- Closes one end of a servo motor's rotor and gives a place to add balancing weight. All sizes are about the shaft's axis.
- Shaft seat: 20.03 mm, ground steel.
- Against its inner face lie a steel core, an octagon 29 mm across flats, and eight magnets that reach out to 37.4 mm.
- A glass band, 37.4 mm inside, is wound over magnets and ring together.
- Weight is added as putty from the outer face, at any angle.
- It must not lead flux from one magnet to the next.
- Up to 5,000 rpm, in a hot rotor.
- Needed: 10,000 a year, one for each end.

Steel here would short the magnets' ends from pole to pole, so the ring is aluminium, 5052-H32, 3 mm thick. It is a plain flat shape, which a small die makes at this number. The holes are pierced first, then rim and bore are cut in one stroke so that they run true. The bore is reamed afterwards to press on the shaft.

Twelve holes of 2.5 mm on a 29 mm circle take the putty, one every 30°. Core and magnets close them from behind, so each is a small cup. About 3 mm of metal is left on either side, towards the bore and towards the rim.

The rim is 37.4 mm, level with the magnets, so the band runs over it without a step. Aluminium grows more than the shaft, and 0.03 mm of press fit is gone after some 130 K. The ring is therefore also bonded to core and band.

The part in build123d (millimetres):

```python
"""Balancing ring."""

from build123d import *

CORE_SEAT_D = 20
MAGNET_OD = 37.4
BALANCE_T, BALANCE_HOLE, BALANCE_CIRCLE, BALANCE_HOLES = 3, 2.5, 29, 12

with BuildPart() as ring:
    with BuildSketch():
        Circle(MAGNET_OD / 2)
        Circle(CORE_SEAT_D / 2, mode=Mode.SUBTRACT)
        with PolarLocations(BALANCE_CIRCLE / 2, BALANCE_HOLES):  # filled with putty as the balance needs
            Circle(BALANCE_HOLE / 2, mode=Mode.SUBTRACT)
    extrude(amount=BALANCE_T)

result = ring.part
```
